A hub-motor wheel turns on this fixed axle, 100 of which are needed a year. Measured outward from the tyre's middle in mm, it carries 15 mm bearings 9 wide from −20 to −11 and from 3 to 12, and a motor core with an 18 mm bore from −10 to 2, whose 5 N m it takes through a key 4 wide and 10 long. A seal lip runs on it near −24. The wheel's cap turns in front of its outer end, at 18. A block with a 15 mm slot clamps it from −74 to −44 between faces 12 apart, above and below. A brake plate lies against the block from −44 to −40 and must neither turn nor move outward. Three 1.8 mm leads and one of 2.5 mm must leave the motor at −4 and come out at the inner end. A bump puts 300 N on the tyre, floors are wet, and the wheel must pull out sideways once the clamp is slackened.

Wet floors and a running seal ask for stainless steel. I choose 303 because it turns well.

A collar of 18.04 mm carries the motor core and parts the bearings. The outer bearing is held against it by a circlip. The inner one has 0.3 mm to float, so nothing needs shims. The 14.99 mm journals let the inner rings slide on by hand, and the three seats are ground in one setting.

An 8 mm bore takes the leads, which leave through an 8 mm cross hole. The keyway leaves 2.5 mm of wall over the bore.

The upper flat is 31 mm long for the 30 mm block, so its ends keep the axle from pulling out while it is clamped. The lower flat runs on to the inner end, so the axle slides out when slackened; its outer end, at −40, is the brake plate's shoulder. The seal goes on from the inner end, and the square ends of the flats, up to 1.5 mm high, would cut its lip. The bearing ahead of it would not pass over a sleeve on the shank, so the seal crosses the flats on a thin greased sleeve of its own, 15.1 mm inside, 15.5 mm outside and 20 mm long, with rounded edges. It is pushed into the seal from behind, up to the bearing, and travels with them. Once the seal is in place, the sleeve's last 10 mm stand out of the wheel, and it is drawn off over the inner end. At the block's face the bump gives 300 × 44 / 245 mm³ = 54 MPa, against about 240 MPa at yield.

The model, in CadQuery:

```python
"""Axle. z runs outward from the middle of the tyre, and -x is up."""

import cadquery as cq

BREAK = 0.5  # lead-in chamfers
TRACK = 320
BEARING_BORE = 15
BEARING_W = 9
JOURNAL_D = BEARING_BORE - 0.01  # g6: the inner rings stand still, and slide on by hand
SEAT_IN, SEAT_OUT, SEAT_D, SEAT_GRIP = -11, 3, 18, 0.04  # the room between the bearings, and the axle's collar in it
COLLAR_IN = SEAT_IN + 0.3  # the inner bearing floats; a circlip holds the outer one against the collar, so nothing is shimmed
CIRCLIP_Z = SEAT_OUT + BEARING_W
CIRCLIP_D = 14.3
CIRCLIP_GROOVE = 1.1
AXLE_END, AXLE_STEP, AXLE_SHANK_D, AXLE_BORE, AXLE_FLATS = -77, -33, 14.95, 8, 12  # the seal crosses the flats on a fitting sleeve
AXLE_TIP = 17  # it enters the outer bearing before the magnets reach the stator
LEAD_Z, LEAD_HOLE = -4, 8  # the leads leave the axle's bore here, in glass braid, over deburred edges
KEY_W = 4
KEY_L = 10
KEY_DEPTH = 2.5
BRAKE_BACK = -40
BLOCK_X = 101
BLOCK_W = 30
FLATS_L = BLOCK_W + 1


def turned(*outline):
    """A body of revolution about z, from its (radius, z) corners."""
    return cq.Workplane("XZ").polyline(outline).close().revolve(360, (0, 0, 0), (0, 1, 0))


shank, seat, collar = AXLE_SHANK_D / 2, JOURNAL_D / 2, (SEAT_D + SEAT_GRIP) / 2
axle = turned((0, AXLE_END), (shank - BREAK, AXLE_END), (shank, AXLE_END + BREAK), (shank, AXLE_STEP - 1), (seat, AXLE_STEP), (seat, COLLAR_IN), (collar, COLLAR_IN),
              (collar, SEAT_OUT - BREAK), (collar - BREAK, SEAT_OUT), (seat, SEAT_OUT), (seat, AXLE_TIP - BREAK), (seat - BREAK, AXLE_TIP), (0, AXLE_TIP))
axle = axle.cut(turned((0, AXLE_END), (AXLE_BORE / 2, AXLE_END), (AXLE_BORE / 2, 0), (0, 0.3 * AXLE_BORE)))

circlip_groove = cq.Workplane(origin=(0, 0, CIRCLIP_Z)).circle(SEAT_D / 2).circle(CIRCLIP_D / 2).extrude(CIRCLIP_GROOVE)
axle = axle.cut(circlip_groove)

# the ends of the upper flat stand clear of the clamp, and keep the wheel from pulling out
upper_flat = cq.Workplane(origin=(-AXLE_FLATS, 0, BLOCK_X - TRACK / 2)).box(AXLE_FLATS, 20, FLATS_L)
axle = axle.cut(upper_flat)

# the lower flat is the brake plate's shoulder, and runs out so that the wheel pulls out sideways
lower_flat = cq.Workplane(origin=(AXLE_FLATS, 0, AXLE_END)).box(AXLE_FLATS, 20, BRAKE_BACK - AXLE_END, centered=(True, True, False))
axle = axle.cut(lower_flat)

lead_hole = cq.Workplane("XZ", origin=(0, 0, LEAD_Z)).circle(LEAD_HOLE / 2).extrude(SEAT_D, both=True)
axle = axle.cut(lead_hole)

keyway = cq.Workplane("YZ", origin=(KEY_DEPTH - SEAT_D / 2, 0, LEAD_Z)).slot2D(KEY_L, KEY_W, 90).extrude(-KEY_W)
axle = axle.cut(keyway)

result = axle
```
